A stabilised camera assembly of 0.1 kg hangs under a drone's nose on four of these mounts, which must keep the rotors' shaking, 80 Hz in hover, out of the picture. Each joins a 1.2 mm plastic ceiling above to a 1.52 mm aluminium plate below. Both have 4.2 mm holes on one axis, and 6.4 mm lie between their facing surfaces. The assembly should bounce below 35 Hz, sag less than 0.5 mm under its own weight, and go in without tools or glue, from -10 to 40 °C. That makes 1,200,000 a year.

To bounce at 27 Hz, 0.1 kg needs (2π × 27)² × 0.1 = 2,900 N/m, or about 0.7 N/mm from each mount. The sag is then 1 N / 2.9 N/mm = 0.34 mm, and about an eighth of the 80 Hz shaking gets through.

A solid 4.2 mm plug of soft rubber, about 1 MPa, would give 1 × 13.9 / 6.4 = 2.2 N/mm and bounce near 47 Hz. The mount is therefore a hollow bellows in soft silicone of about 30 Shore A, which changes little in the cold. Its wall is 0.6 mm, and it bulges from 4 mm outside diameter to 5.3 mm in the middle, so it gives by bending. The stiffness is an estimate and has to be tested.

Each end is a button: a 4.2 mm neck as long as its sheet is thick, between lips of 5.8 mm. The outer lip tapers to 4 mm and is hollow, so it folds as it is pulled through the hole. The tip alone would give nothing to pull by: it enters the hole by only 0.1 mm, out of the fingers' reach, and the soft bellows buckles if it is pushed. So each end has a tail, a tube 4 mm outside and 2.8 mm inside that runs on 15 mm from the tip, and the mount is drawn in by hand. Snips would be a tool, so each tail also has a groove round its outside, 0.3 mm deep, where it leaves the tip: with the lip held between finger and thumb, the tail is twisted off there. The groove leaves 2.9 mm² of silicone, which at about 7 MPa holds 20 N. Whether the lip comes through with less has to be tested. The drone's nose cap leaves only about 3 mm over the upper tips of the front pair, too little for a tail or for fingers. So whoever plans the drone's assembly is asked to slide the cap on after the camera is hung. The piece is pressed between two mould halves round two core pins, and stretches off them over the bulge.

CAD program (CadQuery, mm):

```python
"""Damper."""

import math
import cadquery as cq

WALL = 1.2
CEILING_Z = 61.5
TILT_Z = 15
PAN_LEAN = 15
SWING = 27.3
GIMBAL_MOTOR = (18, 6.5)
LINK_T = 2.6
PLATE_T = 1.52
TONGUE = (9.5, 8.2, 7)
DAMPER_NECK, DAMPER_BORE, DAMPER_WALL, DAMPER_BULGE = 4.2, 2.8, 0.6, 0.65  # an estimated 0.72 N/mm each in 30 Shore A: 27 Hz under 0.1 kg, against the rotors' 80
DAMPER_TAIL, TAIL_GROOVE = 15, (0.3, 0.5)  # each end is drawn in by its tail, which is then twisted off at the groove; deep and wide
PAN_Z = SWING + 1 + LINK_T
LEAN = math.radians(PAN_LEAN)
PLATE_Z = TILT_Z + (PAN_Z + GIMBAL_MOTOR[1]) * math.cos(LEAN) + TONGUE[0] * math.sin(LEAN)


def make_damper():
    """A thin-walled bellows, buttoned into the plate and into the ceiling."""
    low, top, neck, bore = PLATE_T, CEILING_Z - PLATE_Z, DAMPER_NECK / 2, DAMPER_BORE / 2
    middle, lip, wall = (low + top) / 2, neck + 0.8, bore + DAMPER_WALL
    tip, (deep, wide) = neck - 0.1, TAIL_GROOVE

    def end(face, grip, way):
        return [(r, face + way * out) for r, out in (
            (wall + DAMPER_BULGE, 0.6 - (top - low) / 2), (wall, -1), (lip, -0.5), (lip, 0), (neck, 0), (neck, grip),
            (lip, grip), (lip, grip + 0.5), (tip, grip + 1.3), (tip - deep, grip + 1.3), (tip, grip + 1.3 + wide),
            (tip, grip + 1.3 + DAMPER_TAIL), (bore, grip + 1.3 + DAMPER_TAIL), (bore, -1))]

    profile = [
        *end(top, WALL, 1),
        *((bore + DAMPER_BULGE, middle + by) for by in (0.5, -0.5)),
        *end(low, PLATE_T, -1)[::-1],
    ]
    return cq.Workplane("XZ").polyline(profile).close().revolve(360, (0, 0), (0, 1))


result = make_damper()
```
